- Holds a tag-reading coil upright in front of a wafer pod, facing back at the pod's 134 kHz tag.
- It stands on a steel apron that slopes up towards the pod at 30°. Datum: the housing's lower front edge on that slope, at mid-width.
- Apron holes: four for M3 screws from below, at ±13 and ±33 across and 11 up the slope; one of 10 mm for the lead, at 9 up the slope.
- Coil: potted block 72 × 30 × 5, centred 50 above the datum. A boss on its front, 10 × 12 and 10 deep, carries a 3 mm lead.
- Room: 78 high, since nothing may rise further into the loading path; 122 wide.
- Wiped with alcohol; 18 to 28 °C.
- Quantity: 40 a year.

Metal round the coil would damp its field, so the housing is plastic. Forty a year don't pay for a mould, and the sloped foot and stepped pocket cost nothing extra in a print. It is printed in PA12 and painted.

The block is 90 wide, 20 deep and 71 high, which stays 7 under the limit. Its sole is cut at 30°, so it stands upright on the apron.

The coil drops into a 5 mm deep pocket in the back, 0.4 larger than itself, and ends flush, as close to the tag as the housing allows. A ledge about 3 wide stops it, and glue on the ledge keeps it from falling out of the back. In front of the ledge the block is hollow down to a 3 mm front wall, which makes room for the boss.

A 5 mm bore leads the cable from the hollow down through the sole. Four holes square to the sole, 4 mm across and 8 deep, take melted-in M3 inserts, because threads in the plastic itself would wear when the housing is removed.

The model, in CadQuery:

```python
"""Antenna housing. The upright black plate on the apron; the origin is on its lower front edge, and the coil in its back looks at the pod's tag."""

import math
import cadquery as cq

SLOPE = 30
ANTENNA_W = 90
ANTENNA_H = 71
ANTENNA_T = 20
ANTENNA_EDGE = 1.5
COIL, COIL_Z, COIL_LEDGE, ANTENNA_SCREWS, ANTENNA_LEAD = (72, 30, 5), 50, 3, [(x, 11) for x in (-33, -13, 13, 33)], (0, 9)  # the last two on its sole
INSERT_D = 4
INSERT_L = 6
LEAD_BORE = 5
RIGHT = (1, 0, 0)
OUT = (0, -math.sin(math.radians(SLOPE)), math.cos(math.radians(SLOPE)))
SOLE = cq.Plane((0, 0, 0), RIGHT, OUT)
ANTENNA_LEAD_Y = SOLE.toWorldCoords(ANTENNA_LEAD).y


def pocket(size, depth, radius):
    """A rectangle with round corners, extruded from the back of the housing towards its front."""
    return (
        cq.Workplane("XZ", origin=(0, ANTENNA_T, COIL_Z))
        .rect(*size)
        .extrude(depth)
        .edges("|Y")
        .fillet(radius)
    )


def grown(size, by):
    return size[0] + by, size[1] + by


housing = (
    cq.Workplane("YZ")
    .polyline([
        (0, 0),
        (ANTENNA_T, ANTENNA_T * math.tan(math.radians(SLOPE))),
        (ANTENNA_T, ANTENNA_H),
        (0, ANTENNA_H),
    ])
    .close()
    .extrude(ANTENNA_W / 2, both=True)
    .edges("|Z")
    .fillet(ANTENNA_EDGE)
    .faces(">Z")
    .edges()
    .fillet(ANTENNA_EDGE - 0.5)
)
inserts = cq.Workplane(SOLE).pushPoints(ANTENNA_SCREWS).circle(INSERT_D / 2).extrude(INSERT_L + 2)
lead = cq.Workplane("XY").center(0, ANTENNA_LEAD_Y).circle(LEAD_BORE / 2).extrude(COIL_Z)

result = (
    housing
    .cut(pocket(grown(COIL, 0.4), COIL[2], 4))
    .cut(pocket(grown(COIL, -2 * COIL_LEDGE), ANTENNA_T - COIL_LEDGE, 2))
    .cut(inserts)
    .cut(lead)
)
```
